- Holds 10 litres of pesticide under a drone's body and must drain fully in level flight.
- Datum: centre of the body plate's underside; Y to the tail, Z up. The ground is at Z -382.
- Hangs from four M6 screws at (±117, ±129). The welded bosses for them have 3.5 mm flanges and need 14 mm holes.
- The filler neck needs a 50 mm hole and must be reached from above, behind the body's edge at Y 215. Its cap is 68 mm across.
- The outlet neck needs a 32 mm hole at the lowest point. It and its cap add 38 mm below, and must end 100 mm above ground.
- Level probe: 12 mm hole at (-66, 62), 140 mm deep.
- Close under the plate, pump gear lies ahead of Y -154. Leg sockets, 33 mm across, stand at (±180, ±145).
- Brim-full weight 127 N (11.8 litres of liquid 116 N, tank and fittings 11 N), three times that in hard landings.
- 100 a year.

A closed hollow with a spout, at 100 a year, suits rotation moulding: it needs no core, and the wall has no seam to glue. HDPE resists pesticides and takes spin-welded fittings.

The upper part is a 286 x 304 mm box, which fits between the leg sockets and behind the pump. Below it a funnel narrows to a 64 mm sump. It slopes by 40° or more, so liquid runs to the outlet. The sump ends at Z -230, which leaves 114 mm under the outlet cap.

A spout, 88 mm wide, runs back to put the filler at Y 256, where its cap clears the body by 7 mm. Level floors in spout and sump would hold a film, about 10 ml for each millimetre of its depth, and the tank would not drain fully. So both slope by 5°: the spout's floor rises by 13 mm from the box to its tail end, and the sump's floor falls by 1 mm to the outlet hole. The mould's floor falls with it, and the outlet neck's seat is faced flat outside after moulding, which leaves 2 mm of wall at the hole. The neck's designer is asked for a pilot 1 mm shorter, 2 mm long, as a longer one would stand above the floor and hold liquid back. The wall is 3 mm, with large radii so that powder flows into the corners. A 5 mm deep groove across the roof stiffens it between the bosses. In a hard landing each boss holds 381 / 4 = 95 N. The openings are cut after moulding.

CAD program (build123d, mm):

```python
"""Tank. Z 0 is the ground here; the brief's datum, the underside of the body plate, lies at Z 382.1 (BELLY_Z)."""

from functools import cache
from build123d import *

AXIS_Z = 404  # the middle of the drone's body, above the ground
GAP = 40  # between the body's two plates
BELLY_T = CORNER_T = 1.9
BELLY_Z = AXIS_Z - GAP / 2 - BELLY_T
TANK_X, TANK_Y, TANK_R, TANK_WALL, TANK_GAP = 143, 152, 30, 3, 3.5
TANK_TOP, TANK_WAIST, TANK_SUMP, SUMP_W = BELLY_Z - TANK_GAP, 296, 152, 64
SPOUT_W = 88
SPOUT_Z, SPOUT_SLOPE = 318, 5  # the spout's floor where it meets the box, and its rise toward the tail in degrees
FILLER_Y = 256
FILLER_BORE = 50
OUTLET_BORE = 32
SUMP_FALL, SUMP_WELL, SUMP_CONE = 1, 27.5, (2, 38)  # the sump's floor inside: its fall, the radius sunk, and the radii between which its cone rises by three falls
TANK_RIB = (16, 5)
TANK_BOLT, TANK_BOSS, PROBE_AT, PROBE_HOLE = (117, 129), (24, 14, 12), (-66, 62), 12  # a boss's flange, pilot and depth
ABOVE = (Align.CENTER, Align.CENTER, Align.MIN)
SIGNS = [(1, 1), (1, -1), (-1, 1), (-1, -1)]


def four(x, y):
    return [(sx * x, sy * y) for sx, sy in SIGNS]


def holes(diameter, spots):
    """Round faces at the spots, to add to a sketch or to extrude."""
    return [Pos(x, y) * Face(Wire.make_circle(diameter / 2)) for x, y in spots]


@cache
def tank_form(wall=0.0):
    """The outside of the tank, or with wall its inside: a low box on a funnel, with a filler spout at the tail."""
    top, waist, sump = TANK_TOP - wall, TANK_WAIST + 0.38 * wall, TANK_SUMP + wall
    with BuildPart() as spout:  # its floor slopes, so that it drains into the box
        with BuildSketch(Plane.XY.offset(waist)), Locations((0, (FILLER_Y + 100) / 2)):
            SlotCenterToCenter(FILLER_Y - 100, SPOUT_W - 2 * wall, rotation=90)
        extrude(amount=top - waist)
        split(bisect_by=Plane(Pos(0, TANK_Y, SPOUT_Z + wall) * Rot(SPOUT_SLOPE, 0, 0)), keep=Keep.TOP)
        fillet(spout.faces().sort_by(Axis.Z)[0].edges(), 10 - wall)
    with BuildPart() as part:
        with BuildSketch(Plane.XY.offset(sump)):
            RectangleRounded(SUMP_W - wall, SUMP_W - wall, TANK_R - 2 - wall / 4)
        with BuildSketch(Plane.XY.offset(waist)):
            RectangleRounded(2 * (TANK_X - wall), 2 * (TANK_Y - wall), TANK_R - wall)
        loft(ruled=True)
        extrude(part.faces().sort_by(Axis.Z)[-1], amount=top - waist)
        fillet([e for e in part.edges() if abs(e.center().Z - waist) < 0.01], 20 - wall)
        add(spout.part)
        fillet([e for e in part.edges() if abs(e.center().Y - TANK_Y + wall) < 0.01 and abs(e.center().X) < SPOUT_W / 2 + 1 and SPOUT_Z - 1 < e.center().Z < top - 1], 8 + wall)
        fillet(part.faces().sort_by(Axis.Z)[-1].edges(), 8 - wall)
        fillet(part.faces().sort_by(Axis.Z)[0].edges(), 8 - wall)
        if wall:  # inside, the sump's floor falls to the outlet; outside, it is faced flat for the neck
            with Locations((0, 0, sump)):
                Cylinder(SUMP_WELL, 2 * SUMP_FALL)
            with BuildSketch(Plane.XZ):
                Polygon((SUMP_CONE[0], sump - 2 * SUMP_FALL), (SUMP_CONE[1], sump - 2 * SUMP_FALL), (SUMP_CONE[1], sump + SUMP_FALL), align=None)
            revolve(axis=Axis.Z, mode=Mode.SUBTRACT)
        with Locations((0, 0, TANK_TOP + TANK_RIB[0] - TANK_RIB[1])):  # a groove stiffens the top
            Cylinder(TANK_RIB[0] + wall, 4 * TANK_X, rotation=(0, 90, 0), mode=Mode.SUBTRACT)
    return part.part


@cache
def make_tank():
    outside, inside = tank_form(), tank_form(TANK_WALL)
    with BuildPart() as part:
        add(outside)
        add(inside, mode=Mode.SUBTRACT)
        with Locations((0, 0, TANK_SUMP)):
            Cylinder(OUTLET_BORE / 2, 2 * TANK_WALL, align=ABOVE, mode=Mode.SUBTRACT)
        with BuildSketch(Plane.XY.offset(TANK_TOP)):
            add(holes(TANK_BOSS[1], four(*TANK_BOLT)) + holes(PROBE_HOLE, [PROBE_AT]) + holes(FILLER_BORE, [(0, FILLER_Y)]))
        extrude(amount=-2 * TANK_WALL, mode=Mode.SUBTRACT)
    return part.part


result = make_tank()
```
